Outer rear shell of a toy robot's left upper arm. It closes on a front shell and traps the elbow between them. Datum: shoulder axis; u outward from the robot's middle, v up, h back from the seam; mm.

What it must fit:
- Front shell: 5.2 bosses at (64, 9), ending 11 in front of the seam, and at (86.5, -24.5), ending 1 behind it.
- Arm insert, which carries the arm on the shoulder and is caught between the two shells: it lies on the arm's inner side, within u 50.8 to 72.8 and v -41 to 17.5, and reaches up to 21.8 behind the seam. The upper screw tube passes through an 8.6 hole in its back.
- Elbow axis through (81.3, -48.4), rising outward by 13 degrees. From it an acetal tang points up the arm, 6.4 thick along the axis: 9 wide, then a head 14 wide from 13.05 to 24.
- Forearm barrel round that axis, 21 across.
- Ribbed trim tube, 26.3 long, on a sloping bed; 2.5 pegs, 1.8 long, enter at (72, -17.9, 15) and (77.1, -29.8, 11.6).
- Shoulder cap on the seam at (87.8, 11), facing out and up; peg 4.6 across, 2.4 long.

The hand, 80 from the elbow, may be pushed with 10 N. The screws are 2.6 x 8 tapping screws with heads 4.9 across; the heads belong on this side. Needed: 60,000 a year.

Pushing the hand puts 10 x 80 = 800 N mm into the tang, so the shell must grip it and not just cover it. Ribs form a pocket with 0.1 mm of play on each side of the tang. The end wall closes round its 9 mm neck and hooks under the 14 mm head.

That end wall lies 11.3 mm from the elbow's axis and clears the barrel, 10.5 mm in radius, by 0.8 mm.

I mould the shell in ABS with 1.6 mm walls. Two sunk screw holes open to the rear. The upper tube runs right through the arm to meet its boss 11 mm in front of the seam; the lower one meets its boss just behind the seam.

The trim tube's bed slopes, but the mould opens straight back. Its peg holes are therefore oblong, 3.3 x 2.65 mm, so that leaning pegs can enter. The cap's peg gets a half-round seat in the rim, which the front shell completes.

The part in CadQuery (millimetres):

```python
"""Left rear upper arm. It is drawn as the right one, with x = u, y = v and z = h, and then mirrored: in the result x = -u."""

import math
import cadquery as cq

WALL = 1.6
DRAFT = 1.5
RIB_DRAFT = 0.6
PLAY = 0.15  # between mouldings that lie against each other
LINE_WIDTH, LINE_DEPTH = 0.7, 0.35  # engraved panel lines
BELOW, ABOVE = -2, 75  # where forms and cutters begin and end along the pull
BOSS_D = 5.2
CLEAR_D = 2.9
BORE_D, TUBE_D = 5.3, 7.7  # the sunk screw holes
TUBE_FLOOR, SPIGOT = 1.6, 1.0
GLUE_GAP = 0.15  # between a glued peg and its hole
SMALL_PEG_D = 2.5


def polar(radius, angle, centre=(0, 0)):
    return centre[0] + radius * math.cos(math.radians(angle)), centre[1] + radius * math.sin(math.radians(angle))


def rect(u0, v0, u1, v1):
    return [(u0, v0), (u1, v0), (u1, v1), (u0, v1)]


def strip(path, width=LINE_WIDTH):
    """The outline of a line of that width along an open path."""
    normals = [((b[1] - a[1]) / math.dist(a, b), (a[0] - b[0]) / math.dist(a, b)) for a, b in zip(path, path[1:])]
    mitres = [[(m[k] + n[k]) / (1 + dot(m, n)) * width / 2 for k in (0, 1)]
              for m, n in zip([normals[0], *normals], [*normals, normals[-1]])]
    left = [(p[0] + m[0], p[1] + m[1]) for p, m in zip(path, mitres)]
    right = [(p[0] - m[0], p[1] - m[1]) for p, m in zip(path, mitres)]
    return left + right[::-1]


def dot(a, b):
    return sum(p * q for p, q in zip(a, b))


def lean(angle):
    return math.tan(math.radians(angle))


def prism(outline, h0=BELOW, h1=ABOVE):
    return cq.Workplane(origin=(0, 0, h0)).polyline(outline).close().extrude(h1 - h0)


def turned(at, profile):
    """A profile of (radius, height) revolved about the upright axis at that place."""
    plane = cq.Plane((*at, 0), xDir=(0.6, 0.8, 0), normal=(0.8, -0.6, 0))
    return cq.Workplane(plane).polyline(profile).close().revolve(360, (0, 0, 0), (0, 1, 0))


def rod(at, d, h0=BELOW, h1=ABOVE, draft=0.0):
    """A round pin from h0, where it is d across, to h1; with draft it narrows on its way."""
    return turned(at, [(0, h0), (d / 2, h0), (d / 2 - (h1 - h0) * lean(draft), h1), (0, h1)])


def hoop(at, d, width=LINE_WIDTH):
    return rod(at, d + width).cut(rod(at, d - width, BELOW - 1, ABOVE + 1))


def facet(a, b, c):
    """The upward face through three points (u, v, h), as normal and distance."""
    a, b, c = cq.Vector(*a), cq.Vector(*b), cq.Vector(*c)
    normal = (b - a).cross(c - a).normalized()
    normal = normal * math.copysign(1, normal.z)
    return [(normal, normal.dot(a))]


def level(h):
    return [(cq.Vector(0, 0, 1), h)]


def along_u(*profile):
    return [f for (u0, h0), (u1, h1) in zip(profile, profile[1:]) for f in facet((u0, 0, h0), (u1, 0, h1), (u1, 1, h1))]


def along_v(*profile):
    return [f for (v0, h0), (v1, h1) in zip(profile, profile[1:]) for f in facet((0, v0, h0), (0, v1, h1), (1, v1, h1))]


def walls(outline, draft=DRAFT):
    """The outward faces on a convex outline at height 0; with draft they lean in."""
    cos, sin = math.cos(math.radians(draft)), math.sin(math.radians(draft))
    ends = list(zip(outline, [*outline[1:], outline[0]]))
    turn = math.copysign(1, sum(a[0] * b[1] - a[1] * b[0] for a, b in ends))
    faces = []
    for a, b in ends:
        n = turn * (b[1] - a[1]) / math.dist(a, b), turn * (a[0] - b[0]) / math.dist(a, b)
        faces.append((cq.Vector(n[0] * cos, n[1] * cos, sin), dot(n, a) * cos))
    return faces


def bevel(wall, roof, size):
    """The face that chamfers the edge between two others."""
    total = wall[0] + roof[0]
    return total.normalized(), (wall[1] + roof[1]) / total.Length - size * math.sqrt(1 - total.Length**2 / 4)


def block(faces, inset=0.0, bottom=BELOW):
    """The convex body under all the faces, each moved inward by inset."""
    body = cq.Workplane(origin=(0, 0, bottom)).rect(400, 400).extrude(ABOVE - bottom)
    for normal, distance in faces:
        plane = cq.Plane(normal * (distance - inset), normal=normal)
        body = body.cut(cq.Workplane(plane).rect(1000, 1000).extrude(500))
    return body


def rounded(faces, edge, inset=0.0):
    """A block with all its edges rounded."""
    hollow = block(faces, edge).solids().shell(edge - inset)
    outer = max(hollow.shells().vals(), key=lambda s: s.Area())
    return cq.Workplane(obj=cq.Solid.makeSolid(outer))


def slab(h0, h1):
    return prism(rect(-400, -400, 400, 400), h0, h1)


def rib(outline, h):
    """A rib whose tip has this outline at height h."""
    return block(walls(outline, -RIB_DRAFT), bottom=0).translate((0, 0, h))


CAP_PEG_D = 4.6
ELBOW = (81.3, -48.4)
ELBOW_TILT = 13
ARM_INSIDE = 50.8
PAD_SCREWS = [(64, 9), (86.5, -24.5)]
PAD_MEET = (-11, SPIGOT)
CAP_FACE = [(92.6, 0.7), (83, 21.3)]  # the edge of the pad on which the shoulder cap stands
PAD_SCOOP = (44.6, -42.3)
PAD_SCOOP_D = 83
TUBE_ENDS = [(69.6, -12.3), (79.6, -35.6)]
TUBE_BED = [(-6, 18.5), (-37, 9.5)]  # the floor on which the ribbed tube lies
INNER_TUBE_EDGE = [(ARM_INSIDE, -17.3), (67.5, -41)]
TUBE_L = 26.3
TUBE_PEGS = (0.24, 0.75)
TANG_W, TANG_T, TANG_HEAD, TANG_END, ARM_END = 9, 6.4, 14, 24, 11.3


def at_elbow(*points):
    """Points given in the tilted frame of the elbow."""
    return [polar(v, 90 + ELBOW_TILT, polar(u, ELBOW_TILT, ELBOW)) for u, v in points]


def between(a, b, share):
    return tuple(p + (q - p) * share for p, q in zip(a, b))


def outward(edge, by, share=0.5):
    """A point beside the edge, on its right."""
    (u0, v0), (u1, v1) = edge
    return polar(by, math.degrees(math.atan2(v1 - v0, u1 - u0)) - 90, between(*edge, share))


def bed_ends():
    """The ends of the ribbed tube's line on its bed, as (u, v, h)."""
    (v0, h0), (v1, h1) = TUBE_BED
    return [(u, v, h0 + (v - v0) * (h1 - h0) / (v1 - v0)) for u, v in TUBE_ENDS]


def insert_forms():
    """The room that the insert takes up, with play."""
    roofs = along_v((-41, 13), (-22, 19.5), (-8, 21.8), (2, 21.8), (17.5, 19)) + along_u((ARM_INSIDE, 16), (58, 22))
    upper = walls([(ARM_INSIDE, -15), (ARM_INSIDE, 13), (54.5, 17.5), (71, 17.5), (71, 2), (65.3, -11), (60, -18)])
    lower = walls([INNER_TUBE_EDGE[0], (ARM_INSIDE, -6), (64.3, -3), (72.8, -36), INNER_TUBE_EDGE[1]])
    bevels = [bevel(lower[4], roof, 4) for roof in (roofs[0], roofs[-1])]
    return [rounded(upper + roofs, 0.8, -PLAY), block(lower + roofs + bevels, -PLAY)]


def pad(inset=0.0):
    """The shoulder pad, with a round bite taken out of its outline."""
    faces = [
        *walls([(52.6, 7), (57, 21.5), CAP_FACE[1], CAP_FACE[0], (93.6, -12), (92.5, -30), (83, -32), (58.5, -4)]),
        *along_v((-31, 14.5), (-3, 25), (8, 25.5), (21.5, 22.5)),
        *facet((80, 21, 22.5), (82.5, 2, 24.5), (92.6, 0.7, 12.5)),
        *facet((82.5, 2, 24.5), (87.5, -30, 14.8), (93.6, -12, 10.5)),
    ]
    scoop = rod(PAD_SCOOP, PAD_SCOOP_D + 2 * inset - 10 * lean(DRAFT), -5, ABOVE, -DRAFT)
    return rounded(faces, 3.5, inset).cut(scoop)


def core(inset=0.0):
    """The arm under the ribbed tube."""
    outline = [(60, 12), (84, 12), (90.5, -2), *at_elbow((13, ARM_END), (-9, ARM_END)), (60, -14)]
    return block(walls(outline) + along_v(*TUBE_BED) + level(TUBE_BED[0][1]) + along_u((86, 14), (92, 9)), inset)


def stud(outline, roofs):
    """A small raised block with a bevelled top."""
    around = walls(outline)
    return block(around + roofs + [bevel(wall, roof, 0.5) for wall in around for roof in roofs])


# the pad with its panel lines
border = [polar(PAD_SCOOP_D / 2 + 1.9, a, PAD_SCOOP) for a in range(19, 68, 8)]
lines = (
    prism(strip([*border, (56.6, 7), (59.8, 17.8), (78.5, 17.8)]))
    .union(hoop(PAD_SCREWS[0], 12.6))
    .union(prism(strip([(70, 9.5), (73, 9.5), (76.5, 5.5), (81, 8)])))
)
half = pad().cut(lines.cut(pad(LINE_DEPTH)))

# the arm, and the solid detail that stands on it
post_r, post_h, post_bevel = 4.5, 28.8, 0.8
post = turned(PAD_SCREWS[0], [
    (0, BELOW),
    (post_r + (post_h - BELOW) * lean(DRAFT), BELOW),
    (post_r + post_bevel * lean(DRAFT), post_h - post_bevel),
    (post_r - post_bevel, post_h),
    (0, post_h),
])
half = (
    half.union(core())
    .union(post)
    .union(stud(rect(81, -9.9, 88, -5.7), along_u((81, 24.6), (84, 24.2), (88, 19.7))))
    .union(stud(rect(83.5, -21.2, 90, -17.2), along_u((83.5, 20.6), (86.2, 20.2), (90, 16.2))))
)

# hollowed to an even wall, open at the parting plane
half = half.cut(slab(-60, 0)).cut(pad(WALL)).cut(core(WALL))

# ribs and tubes end in the middle of the wall
outside = slab(-0.5, ABOVE + 25).cut(pad(WALL / 2)).cut(core(WALL / 2))

# room for the insert, and seats for the knuckle's tang and the cap's peg
for form in insert_forms():
    half = half.cut(form)
side, end = TANG_T / 2 + 0.1, TANG_END + PLAY
tang_gap = at_elbow(*rect(-side, ARM_END - 1, side, ARM_END + WALL + 1))
half = half.cut(block(walls(tang_gap, RIB_DRAFT) + level(TANG_W / 2 + 0.1)))

peg_from, peg_to = outward(CAP_FACE, -3), outward(CAP_FACE, 1)
peg_plane = cq.Plane((*peg_from, 0), xDir=(0, 0, -1), normal=(peg_to[0] - peg_from[0], peg_to[1] - peg_from[1], 0))
half = half.cut(cq.Workplane(peg_plane).circle((CAP_PEG_D + 0.1) / 2).extrude(math.dist(peg_from, peg_to)))

tang_room = block(walls(at_elbow(*rect(-side, ARM_END - 2, side, end)), RIB_DRAFT))
tang_seat = rib(at_elbow(*rect(-side - 1.3, ARM_END + 0.9, side + 1.3, end + WALL)), 0).cut(tang_room)
tang_stop = rib(at_elbow(*rect(-side - 0.5, end - 3, side + 0.5, end + 0.5)), TANG_HEAD / 2 + 0.1)
half = half.union(tang_seat.cut(outside)).union(tang_stop.cut(outside))

# the ribbed tube's pegs lean with its bed, so their holes are oblong
for share in TUBE_PEGS:
    u, v, h = between(*bed_ends(), share * TUBE_L / math.dist(*bed_ends()))
    half = half.cut(
        cq.Workplane(origin=(u, v + 0.25, h + 1.5)).slot2D(SMALL_PEG_D + 0.8, SMALL_PEG_D + GLUE_GAP, 90).extrude(-4.2)
    )

# Sunk screw holes. Each tube ends in a socket that takes the other half's boss at height meet.
for at, meet in zip(PAD_SCREWS, PAD_MEET):
    half = half.union(rod(at, TUBE_D, meet - SPIGOT, ABOVE, -RIB_DRAFT).cut(outside))
    low = -max(meet, SPIGOT) - 0.3
    hole = [(0, low), (BOSS_D / 2 + 0.12 - low * lean(1), low), (BOSS_D / 2 + 0.08, 0), (CLEAR_D / 2, 0),
            (CLEAR_D / 2, TUBE_FLOOR), (BORE_D / 2, TUBE_FLOOR),
            (BORE_D / 2 + 90 * lean(RIB_DRAFT), 90 + TUBE_FLOOR), (0, 90 + TUBE_FLOOR)]
    half = half.cut(turned(at, hole).translate((0, 0, meet)))

result = half.mirror("YZ")
```
